In a tape feeder, component tapes lie side by side in a milled block. This part covers them, turns back their cover film and leaves each part open for picking.

- Datum: x runs along the tapes, in the feed direction; x = 0 is a row of M2.5 threads, one in each of 30 ribs. y = 0 is the first rib.
- Rib pitch: 12 mm for 25 lanes of 8 mm tape, then 16 mm three times, then 20 mm. Lanes are 0.3 mm wider than their tape.
- Sprocket holes lie 1.75 mm in from each tape's +y edge. A 1.2 mm pin enters them from above at x = -2 and drags the tape toward +x.
- Parts are picked from x = 4 onward. The pocket that waits at x = 0 must stay covered.
- Springs press each tape upward with about 3 N. The film is pulled back toward -x with about 1.4 N and must not tear or jam.
- One per machine, 300 a year.

What is needed is a thin, smooth, stiff cover with an opening over every lane, in three widths. Stainless 304 of 0.5 mm, laser cut, gives all 29 openings without a die. Polishing takes off the burr that would tear the film.

The strip is 376 mm long and runs from x = -8.5 to 10. Each lane has the same sequence:

- **Film slit**, 1.5 mm wide at x = -5.5 to -4. It is 1.5 mm longer than the tape's width, so it is wider than the lane and the film's edges do not catch.
- **Tongue** from x = -4 to 2.5, which covers the open pockets. Under 3 N it bends about 0.005 mm in an 8 mm lane, where it reaches 5.4 mm, and 0.07 mm in the 16 mm lane, where it reaches 13.4 mm.
- **Pin slot**, 2 mm wide, which leaves the pin 0.4 mm each side. It joins the slit, so film can be threaded through it.
- **Picking notch** from x = 2.5 to the edge. It stops 0.5 mm short of one tape edge and 0.75 mm short of the other, so the tape is still held down.

A 2.9 mm hole on every rib clamps the strip beside each lane.

The model, in CadQuery:

```python
"""Peel strip. In each lane the film turns back in a slit, a tongue covers the open pockets, and the part is picked in the notch beyond it.

The first rib, the brief's y = 0, is at y = 60 here; the underside is at z = 0.
"""

from itertools import accumulate
import cadquery as cq

CLEARANCE = {2: 2.4, 2.5: 2.9, 3: 3.4, 4: 4.5, 5: 5.5}  # ISO 273
TAPES = [8] * 25 + [12] * 3 + [16]
RIB = 4
FIRST_RIB = 60
RIBS = list(accumulate((tape + RIB for tape in TAPES), initial=FIRST_RIB))
LANES = [(a + b) / 2 for a, b in zip(RIBS, RIBS[1:])]
FEEDER_Y = (RIBS[0] - 4, RIBS[-1] + 4)
SPROCKET_EDGE = 1.75
RIDGE_W = 17
STRIP_T, STRIP_END, STRIP_LAP = 0.5, 10, 0.5
FILM_SLIT, PIN_SLOT_W, TONGUE_END = (-5.5, -4), 2, 2.5


def plate(xs, ys, zs, corner):
    """A slab with round upright corners."""
    return (
        cq.Workplane("XY", origin=(sum(xs) / 2, sum(ys) / 2, min(zs)))
        .rect(abs(xs[1] - xs[0]), abs(ys[1] - ys[0]))
        .extrude(abs(zs[1] - zs[0]))
        .edges("|Z")
        .fillet(corner)
    )


def sprocket_row(tape):
    """From the lane's middle."""
    return tape / 2 - SPROCKET_EDGE


left, past = -RIDGE_W / 2, STRIP_END + 2
slit_w = FILM_SLIT[1] - FILM_SLIT[0]
strip = plate((left, STRIP_END), FEEDER_Y, (0, STRIP_T), 1)
for y, tape in zip(LANES, TAPES):
    row, front = y + sprocket_row(tape), y - tape / 2 + STRIP_LAP
    film_slit = (  # wider than the lane
        cq.Workplane("XY")
        .center(sum(FILM_SLIT) / 2, y)
        .slot2D(tape + slit_w, slit_w, 90)
        .extrude(STRIP_T)
    )
    pin_slot = (  # the drag pin works in this slot, and the film is threaded through it
        cq.Workplane("XY", origin=(FILM_SLIT[0], row, 0))
        .box(past - FILM_SLIT[0], PIN_SLOT_W, STRIP_T, centered=(False, True, False))
    )
    notch = plate((TONGUE_END, past), (front, row + PIN_SLOT_W / 2), (0, STRIP_T), 0.5)
    strip = strip.cut(film_slit.union(pin_slot).union(notch))

screw_holes = (
    cq.Workplane("XY")
    .pushPoints([(0, y) for y in RIBS])
    .circle(CLEARANCE[2.5] / 2)
    .extrude(STRIP_T)
)
strip = strip.cut(screw_holes)

result = strip
```
